Datum: waist axis at bench level, x ahead, z up; mm.
- Carries a small robot arm on its bench: M8 bolts at (−126, ±72), (64, ±72); 6 mm pins at (−140, −61), (44, 74).
- Waist reducer: Ø70 end on z 127, eight M4 on Ø60; its Ø30 shaft passes down through a 30 × 37 × 4 seal.
- Motor below: three M4 posts against z 121 at (−41.2, −8.2), (−17.6, 38.1), (−78.4, 40).
- Two stop buffers, Ø18 × 30, standing on z 129.5 at (±12.1, 54.7), each take 2 kN along the turn. The shoulder turns above z 161 out to radius 65, and above z 170.5 out to 74. Below it turn its Ø90 reducer flange with screw heads, down to z 150, and its Ø12 stop pin, at radius 53 down to z 139; from −y the pin meets a buffer after 152° either way.
- Connector plate 100 × 92 × 3 behind, seat x −134, z 22 to 114. Five M4 at (y, z) (±45, 80), (±45, 108), (0, 27). Through it pass two Ø33.3 sockets at (±26, 52) and four M8 couplings at (±9, 101), (±27, 101); the set screw of the shaft's pulley faces it at (0, 111).
- Bottom plate under z 20.5: M3 at (−108, ±48), (34, ±50).
- Battery board on z 130.5: M3 at (−73, ±47.5), (−107, ±30). Its lead passes the deck in a Ø10 bush at (−120, 0).
- Battery cover: M3 at (−123, ±44) on z 126, (−49, ±61) on z 160.
- From below, M4: harness clamp at (−48, −34) against z 52; earth screws at (−104, 18), (−20, −49) against bare seats on z 117.
- Loads: 62 N m tilting, 24 N m turning, 150 N. Dry rooms. 800 a year.

The base must be a stiff housing with seats at many levels, so I cast it in A356. At 800 a year a sand pattern pays, where a die would not. It is milled from three sides and painted.

A deck across the housing separates the motor below from the batteries above. Under the reducer it is 6 mm thick. Reducer seat and seal seat are bored from above in one set-up, so they share an axis. The walls are about 8 mm below the deck, but 4.5 to 6 mm behind the connector plate and round the battery bay.

The tilting load is small for the bolts: 62 N m over 144 mm puts about 215 N on each of two. The foot is 16 mm thick, with an arch in each side that leaves it bearing near its bolts.

The buffers stand in milled cradles on both sides of a buttress, which joins deck and wall and takes the 2 kN. It ends 2 mm under the shoulder. Windows in the rear wall, behind the connector plate, admit sockets, couplings and a key for the pulley's set screw.

The part in CadQuery (millimetres):

```python
"""Base."""

import cadquery as cq
from math import acos, asin, atan2, copysign, cos, degrees, dist, radians, sin, tan


def polar(radius, angle, centre=(0, 0)):
    return centre[0] + radius * cos(radians(angle)), centre[1] + radius * sin(radians(angle))


def bolt_circle(diameter, count, start=0, centre=(0, 0)):
    return [polar(diameter / 2, start + 360 * k / count, centre) for k in range(count)]


def turned(points, angle, centre=(0, 0)):
    return [polar(v, angle + 90, polar(u, angle, centre)) for u, v in points]


def pairs_u(*points):
    return [(side * u, v) for u, v in points for side in (-1, 1)]


def pairs_v(*points):
    return [(u, side * v) for u, v in points for side in (-1, 1)]


J1_RANGE = 150
OVERRUN = 2  # degrees from a software limit to its padded stop
CENTRE = [(0, 0)]
CAST_DRAFT, STOCK, LEAD_IN = 1, 1.5, 0.5
FIT = 0.02
PITCH = {3: 0.5, 4: 0.7}
CLEAR = {4: 4.5, 8: 9}
DRILL_POINT = 118

# the J1 reducer
FLANGE_D, END_D, REDUCER_LENGTH, END_PCD, SHAFT_D = 90, 70, 34, 60, 30
PILOT = 2
SEAL_D, SEAL_SEAT = 37, 4.2  # springless lip seal, series G
J1_SPAN = 60
J1_TOWARD = -27  # from the motor to its reducer
PLATE_SLOTS = [(27, -26), (27, 26), (-28, 0)]
J1_PIN = 12
BUFFER_D = 18
FOOT_REAR, FOOT_FRONT, FOOT_HALF, FOOT_T, FOOT_CORNER, FOOT_BLEND = -149, 83, 85, 16, 10, 3
FOOT_BOLTS = pairs_v((-126, 72), (64, 72))
FOOT_DOWELS, FOOT_DOWEL = [(-140, -61), (44, 74)], 6  # H7, for the bench's locating pins
HEEL_END, HEEL_RELIEF, DATUM_END, DATUM_DEPTH = -108, 4, 54, 2
ARCH_REAR, ARCH_FRONT, ARCH_HEIGHT, ARCH_T = -88, -8, 18, 8
BASE_R, BASE_TOP, TAIL, TAIL_HALF, TAIL_CORNER = 76, 169, -138, 60, 10
BASE_WALL, BAY_WALL = 8, 4.5
ROOF_R = 184
ROOF_CENTRE = (-20, -15)
ROOF_SKIRT = 7
ROOF_FRONT = -34
ROOF_REAR_SCREWS, ROOF_FRONT_SCREWS, ROOF_PAD = pairs_v((-123, 44)), pairs_v((-49, 61)), 160
DECK_UNDER, DECK_TOP, J1_SEAT = 121, 126, 127
BOTTOM_SCREWS, BOTTOM_T = pairs_v((-108, 48), (34, 50)), 2.5
BASE_POST, BASE_POST_END, BATTERY_WIRE_HOLE = (-48, -34), 52, (-120, 0)
BASE_EARTHS, BASE_EARTH_SEAT = [(-104, 18), (-20, -49)], 117
PANEL_X = -134
PANEL_HALF = 50
PANEL_LOW = 22
PANEL_HIGH = 114
PANEL_SCREWS = [*pairs_u((45, 80), (45, 108)), (0, 27)]
AIR_INLET_LEVEL = 101
BOARD_AT = (-89, 0)
BOARD_LIFT = 4.5
BOARD_SCREWS = pairs_v((16, 47.5), (-18, 30))
J1_MOTOR = polar(-J1_SPAN, J1_TOWARD)
J1_STOP_R, BUFFER_R, BUFFER_FLOOR, BUFFER_SOCKET, J1_LUG_GAP, BUSH = 53, 56, 129.5, 6, 2, (8, 10, 12)
FLOOR_UNDER = J1_SEAT + REDUCER_LENGTH


def slope(height, draft):
    return height * tan(radians(draft))


def angle_between(first, second, apart):
    """Degrees between two points at these radii that lie so far apart."""
    return degrees(acos((first ** 2 + second ** 2 - apart ** 2) / (2 * first * second)))


# A profile is a list of circles (u, v, radius), anticlockwise, with an outline drawn taut along them.
# The outline passes a circle of negative radius on its other side.


def normals(profile):
    """The outward direction of the straight that leaves each circle."""
    legs = zip(profile, profile[1:] + profile[:1])
    return [degrees(atan2(b[1] - a[1], b[0] - a[0]) + asin(round((a[2] - b[2]) / dist(a[:2], b[:2]), 12))) - 90
            for a, b in legs]


def outline(*corners):
    """The profile of a polygon through corners (u, v) or (u, v, radius)."""
    profile = []
    for a, b, c in zip(corners[-1:] + corners[:-1], corners, corners[1:] + corners[:1]):
        heading = degrees(atan2(b[1] - a[1], b[0] - a[0]))
        turn = (degrees(atan2(c[1] - b[1], c[0] - b[0])) - heading + 180) % 360 - 180
        radius = copysign(b[2], turn) if len(b) > 2 and b[2] else 0
        profile.append((*polar(-radius / cos(radians(turn / 2)), heading + turn / 2 - 90, b), radius))
    return profile


def slab(u0, u1, v0, v1, radius=0):
    return outline((u0, v0, radius), (u1, v0, radius), (u1, v1, radius), (u0, v1, radius))


def contour(workplane, profile):
    """Draws a profile on a workplane."""
    leaving = normals(profile)
    path = workplane.moveTo(*polar(profile[0][2], leaving[-1], profile[0]))
    for k, circle in enumerate(profile):
        radius, following = circle[2], profile[(k + 1) % len(profile)]
        here, there = polar(radius, leaving[k], circle), polar(following[2], leaving[k], following)
        if radius:
            sweep = (leaving[k] - leaving[k - 1]) % 360 - (360 if radius < 0 else 0)
            path = path.threePointArc(polar(radius, leaving[k - 1] + sweep / 2, circle), here)
        if dist(here, there) > 1e-6:
            path = path.lineTo(*there)
    return path.close()


def prism(profile, axis, start, end):
    """A profile extruded along an axis from start to end."""
    plane, way = {"X": ("YZ", 1), "Y": ("XZ", -1), "Z": ("XY", 1)}[axis]
    return contour(cq.Workplane(plane).workplane(offset=way * start), profile).extrude(way * (end - start))


def drafted(profile, start, end, draft, edge=0):
    """A rounded profile drawn along z from start to end. It narrows by draft; edge rounds its far end."""
    far = [(u, v, radius - slope(abs(end - start), draft)) for u, v, radius in profile]
    (low, bottom), (high, top) = sorted([(start, profile), (end, far)])
    leaving = normals(profile)
    faces = [cq.Face.makeFromWires(contour(cq.Workplane("XY").workplane(offset=z), plan).val())
             for z, plan in ((low, bottom), (high, top))]
    for k in range(-1, len(profile) - 1):
        u, v, radius = bottom[k]
        first, last = leaving[k - 1], leaving[k]
        if radius < 0:
            first, last = last + 180, first + 180
        cone = cq.Solid.makeCone(abs(radius), abs(top[k][2]), high - low, angleDegrees=(last - first) % 360)
        faces.append(cone.moved(cq.Location((u, v, low), (0, 0, 1), first)).faces("%CONE"))
        corners = [(*polar(circle[2], leaving[k], circle), z)
                   for circle, z in ((bottom[k], low), (bottom[k + 1], low), (top[k + 1], high), (top[k], high))]
        if dist(corners[0], corners[1]) > 1e-6:
            faces.append(cq.Face.makeFromWires(cq.Wire.makePolygon(corners, close=True)))
    solid = cq.Workplane(obj=cq.Solid.makeSolid(cq.Shell.makeShell(faces)))
    if edge:
        solid = solid.faces(">Z" if end > start else "<Z").edges().fillet(edge)
    return solid


def rod(diameter, start, end, at=(0, 0), draft=0):
    """A round boss along z from start to end. It narrows by draft."""
    height = abs(end - start)
    return cq.Workplane(obj=cq.Solid.makeCone(
        diameter / 2, diameter / 2 - slope(height, draft), height,
        cq.Vector(at[0], at[1], start), cq.Vector(0, 0, 1 if end > start else -1)))


def spot(way, level, at):
    """The place at a point of a face, with z along way."""
    if way == "-X":
        return cq.Location((level, at[0], at[1]), (0, 1, 0), -90)
    return cq.Location((at[0], at[1], level), (1, 0, 0), 180 if way == "-Z" else 0)


def turned_tools(profile, way, level, at):
    """Tools with the half section through points (diameter, z), one at each point of a face."""
    tool = (cq.Workplane("XZ").polyline([(d / 2, z) for d, z in profile]).close()
            .revolve(360, (0, 0, 0), (0, 1, 0)).val())
    return cq.Compound.makeCompound([tool.moved(spot(way, level, point)) for point in at])


def seat(way, mouth, floor, at, d, lead_in=0):
    """Round recesses from mouth to floor."""
    depth = abs(mouth - floor)
    rim = [(d + 2 * lead_in, 0), (d, -lead_in)] if lead_in else [(d, 0)]
    return turned_tools([(0, 0), *rim, (d, -depth), (0, -depth)], way, mouth, at)


def hole(kind, way, level, at, d, depth):
    """Holes from a face at level. kind: drill, tap or ream."""
    drill, deep = pilot_hole(kind, d, depth)
    step = [(d, -depth), (drill, -depth)] if drill < d else []
    tip = -deep - drill / 2 / tan(radians(DRILL_POINT / 2))
    return turned_tools([(0, 1), (d, 1), *step, (drill, -deep), (0, tip)], way, level, at)


def pilot_hole(kind, d, depth):
    """Diameter and depth of the drill that goes first."""
    if kind == "tap":
        return round(d - PITCH[d] + 0.01, 1), depth + 2 * PITCH[d]
    return (round(d - 0.2, 1), depth + 1) if kind == "ream" else (d, depth)


def base_plan(inset=0):
    corner = max(TAIL_CORNER - inset, 4)
    x, y = TAIL + inset + corner, TAIL_HALF - inset - corner
    return [(0, 0, BASE_R - inset), (x, y, corner), (x, -y, corner)]


def crossing(first, second):
    """Where two lines meet, each given by the direction of its normal and its distance from the origin."""
    (a, g), (b, h) = first, second
    a, b = radians(a), radians(b)
    return (g * sin(b) - h * sin(a)) / sin(b - a), (h * cos(a) - g * cos(b)) / sin(b - a)


def room_plan():
    """The room between the walls, less the ribs that carry the bottom screws and widen towards the wall."""
    rim = base_plan(BASE_WALL + 0.5)
    rib, widening, blend = 6, 2, 4
    rear, front = BOTTOM_SCREWS[1::2]
    inner = rim[0][2] - blend

    reach, toward = dist((0, 0), front), degrees(atan2(front[1], front[0]))
    flare = asin(widening / (0.4 * reach))
    aside = 90 + degrees(flare - acos((rib + blend - reach * sin(flare)) / inner))

    flare = degrees(asin(widening / (0.4 * rear[1])))
    rear_blends = [
        crossing((normals(rim)[0], inner),
                 (side, rear[0] * cos(radians(side)) + rear[1] * sin(radians(side)) + rib + blend))
        for side in (-flare, 180 + flare)]

    half = [
        (*polar(inner, toward - aside), blend), (*front, -rib), (*polar(inner, toward + aside), blend),
        rim[0],
        (*rear_blends[0], blend), (*rear, -rib), (*rear_blends[1], blend),
        rim[1],
    ]
    return half + [(u, -v, radius) for u, v, radius in reversed(half)] + [rim[0]]


J1_FIXED = bolt_circle(END_PCD, 8, 22.5)
J1_POSTS = turned(PLATE_SLOTS, J1_TOWARD, J1_MOTOR)
BUFFERS = pairs_u(polar(BUFFER_R, J1_RANGE + OVERRUN - 90 + angle_between(J1_STOP_R, BUFFER_R, (J1_PIN + BUFFER_D) / 2)))
BOARD_BOSSES, BOARD_LEVEL, BOTTOM_LEVEL, BOLT_SEAT = turned(BOARD_SCREWS, 0, BOARD_AT), DECK_TOP + BOARD_LIFT, ARCH_HEIGHT + BOTTOM_T, FOOT_T - 1.6


def base_casting():
    foot_plan = slab(FOOT_REAR, FOOT_FRONT, -FOOT_HALF, FOOT_HALF, FOOT_CORNER)
    hump, span = ARCH_HEIGHT + ARCH_T, FOOT_HALF + 1
    foot_side = outline((FOOT_REAR - 1, -STOCK), (FOOT_FRONT + 1, -STOCK), (FOOT_FRONT + 1, FOOT_T), (ARCH_FRONT + 10, FOOT_T, 4), (ARCH_FRONT + 2, hump, 6),
                        (ARCH_REAR - 2, hump, 6), (ARCH_REAR - 10, FOOT_T, 4), (FOOT_REAR - 1, FOOT_T))
    arch = outline((ARCH_REAR - 3, -3), (ARCH_FRONT + 3, -3), (ARCH_FRONT - 2, ARCH_HEIGHT, 4), (ARCH_REAR + 2, ARCH_HEIGHT, 4))
    within, ribs_end = drafted(base_plan(BAY_WALL - 0.5), 0, BASE_TOP, CAST_DRAFT), BOTTOM_LEVEL - STOCK

    wall = drafted(base_plan(), 0, BASE_TOP, CAST_DRAFT, 1)
    roof = cq.Workplane("XZ").center(*ROOF_CENTRE).circle(ROOF_R - ROOF_SKIRT).extrude(2 * FOOT_HALF, both=True)
    above = outline((TAIL - 10, 90), (ROOF_FRONT - slope(BASE_TOP + 1 - 90, CAST_DRAFT), 90), (ROOF_FRONT, BASE_TOP + 1), (TAIL - 10, BASE_TOP + 1))
    foot = drafted(foot_plan, -STOCK, hump, 2 * CAST_DRAFT).intersect(prism(foot_side, "Y", -span, span))
    base = wall.cut(prism(above, "Y", -span, span).cut(roof)).union(foot)

    skin = wall.val().Shells()[0]

    def meets_wall(edge):
        middle = cq.Vertex.makeVertex(*edge.positionAt(0.5).toTuple())
        return FOOT_T - 0.1 < edge.Center().z < hump + 0.1 and skin.distance(middle) < 0.01

    base = base.edges().filter(meets_wall).fillet(FOOT_BLEND)

    base = (
        base
        .cut(drafted(base_plan(BASE_WALL), -2, ribs_end, CAST_DRAFT))
        .cut(drafted(room_plan(), ribs_end, DECK_UNDER - STOCK, CAST_DRAFT, 2))
        .cut(prism(arch, "Y", -span, span))
        .cut(drafted(base_plan(BAY_WALL + slope(BASE_TOP, CAST_DRAFT)), BASE_TOP + 1, DECK_TOP + STOCK, CAST_DRAFT, 3))
    )
    for x, y in ROOF_FRONT_SCREWS:
        base = base.union(drafted([(x, y, 5), (x, y * 1.2, 7)], ROOF_PAD + STOCK, DECK_TOP, -CAST_DRAFT).intersect(within))
    for at in BOARD_BOSSES:
        base = base.union(rod(8, BOARD_LEVEL + STOCK, DECK_TOP, at, draft=-5))
    base = base.union(rod(14, DECK_UNDER, BASE_POST_END - STOCK, BASE_POST, draft=1.5).faces("<Z").edges().fillet(1))
    for at in BASE_EARTHS:
        base = base.union(rod(11, DECK_UNDER, BASE_EARTH_SEAT - STOCK, at, draft=5))
    # the J1 buffers stand in a plinth, on both sides of a buttress that joins deck and wall
    plinth = outline((-22, 43, 8), (22, 43, 8), (32, BASE_R, 2), (-32, BASE_R, 2))
    buttress = outline((-5.5, 48, 2), (5.5, 48, 2), (20, BASE_R, 2), (-20, BASE_R, 2))
    return (
        base
        .union(drafted(plinth, BUFFER_FLOOR + BUFFER_SOCKET, DECK_TOP, -2 * CAST_DRAFT).intersect(within))
        .union(drafted(buttress, FLOOR_UNDER - J1_LUG_GAP, DECK_TOP, -2 * CAST_DRAFT).intersect(within))
        .union(rod(FLANGE_D + 2, J1_SEAT + PILOT + 1, DECK_TOP, draft=-30))
        .cut(rod(SHAFT_D, J1_SEAT + 4, DECK_UNDER - 2, draft=3))
    )


BASE_FEATURES = [
    # Mounting face
    prism(slab(FOOT_REAR - 15, FOOT_FRONT + 15, -FOOT_HALF - 15, FOOT_HALF + 15, 32), "Z", -STOCK, 0),

    # Heel reliefs and side datums
    *[tool for side in (-1, 1) for tool in (
        prism(slab(HEEL_END, ARCH_REAR + 4, *sorted((side * 42, side * (FOOT_HALF + 10))), 9.2), "Z", 0, HEEL_RELIEF),
        prism(slab(ARCH_FRONT + 10, DATUM_END + 3, *sorted((side * (FOOT_HALF - DATUM_DEPTH), side * (FOOT_HALF + 17))), 9.2), "Z", 0, FOOT_T + 1))],
    # Deck underside
    seat("-Z", DECK_UNDER - STOCK, DECK_UNDER, CENTRE, 72),
    # Earth seats
    seat("-Z", BASE_EARTH_SEAT - STOCK, BASE_EARTH_SEAT, BASE_EARTHS, 14),
    # Motor post seats
    seat("-Z", DECK_UNDER - STOCK, DECK_UNDER, J1_POSTS, 14),
    # Bottom plate seats
    seat("-Z", -STOCK, BOTTOM_LEVEL, BOTTOM_SCREWS, 22),
    # Clamp seat and screw
    seat("-Z", BASE_POST_END - STOCK, BASE_POST_END, [BASE_POST], 14),
    hole("tap", "-Z", BASE_POST_END, [BASE_POST], 4, 8),
    # Bottom plate screws
    hole("tap", "-Z", BOTTOM_LEVEL, BOTTOM_SCREWS, 3, 8),
    # Mounting holes
    hole("drill", "-Z", 0, FOOT_BOLTS, CLEAR[8], FOOT_T + 1),
    # Locating holes
    hole("ream", "-Z", 0, FOOT_DOWELS, FOOT_DOWEL, 9),
    # Bolt seats
    seat("+Z", FOOT_T + 1, BOLT_SEAT, FOOT_BOLTS, 18),
    # J1 reducer seat, seal seat and shaft
    seat("+Z", J1_SEAT + PILOT + 1, J1_SEAT, CENTRE, END_D + FIT, LEAD_IN),
    seat("+Z", J1_SEAT, J1_SEAT - SEAL_SEAT, CENTRE, SEAL_D, LEAD_IN),
    seat("+Z", J1_SEAT - SEAL_SEAT, DECK_UNDER - 1, CENTRE, SHAFT_D + 3),
    # Buffer cradles
    seat("+Z", FLOOR_UNDER, BUFFER_FLOOR, BUFFERS, BUFFER_D + 0.1),
    # Board seats
    seat("+Z", BOARD_LEVEL + STOCK, BOARD_LEVEL, BOARD_BOSSES, 10),
    # Rear and front cover seats
    seat("+Z", DECK_TOP + 10, DECK_TOP, ROOF_REAR_SCREWS, 10),
    seat("+Z", ROOF_PAD + 3, ROOF_PAD, ROOF_FRONT_SCREWS, 18),
    # J1 reducer screws
    hole("drill", "+Z", J1_SEAT, J1_FIXED, CLEAR[4], 7),
    # Battery lead
    hole("drill", "+Z", DECK_TOP + STOCK, [BATTERY_WIRE_HOLE], BUSH[1], BUSH[2]),
    # Motor posts and earth screws
    hole("tap", "+Z", J1_SEAT + PILOT + 1, J1_POSTS + BASE_EARTHS, 4, 14.5),
    # Board screws
    hole("tap", "+Z", BOARD_LEVEL, BOARD_BOSSES, 3, 8),
    # Rear and front cover screws
    hole("tap", "+Z", DECK_TOP, ROOF_REAR_SCREWS, 3, 6),
    hole("tap", "+Z", ROOF_PAD, ROOF_FRONT_SCREWS, 3, 7),
    # Connector plate seat
    prism(slab(-PANEL_HALF - 0.5, PANEL_HALF + 0.5, PANEL_LOW - 0.5, PANEL_HIGH + 0.5, 5.5), "X", TAIL - 1, PANEL_X),
    # Socket window
    prism(slab(-46, 46, 32, 74.5, 5.5), "X", PANEL_X, PANEL_X + 8),
    # Coupling window
    prism(slab(-36, 36, AIR_INLET_LEVEL - 8, AIR_INLET_LEVEL + 8, 5.5), "X", PANEL_X, PANEL_X + 8),
    # Way to the J1 pulley's set screw
    prism(slab(-6, 6, AIR_INLET_LEVEL, PANEL_HIGH - 0.5, 5.5), "X", PANEL_X, PANEL_X + 8),
    # Connector plate screws
    hole("tap", "-X", PANEL_X, PANEL_SCREWS, 4, 8),
]

piece = base_casting()
for tool in BASE_FEATURES:
    piece = piece.cut(tool)

result = piece
```
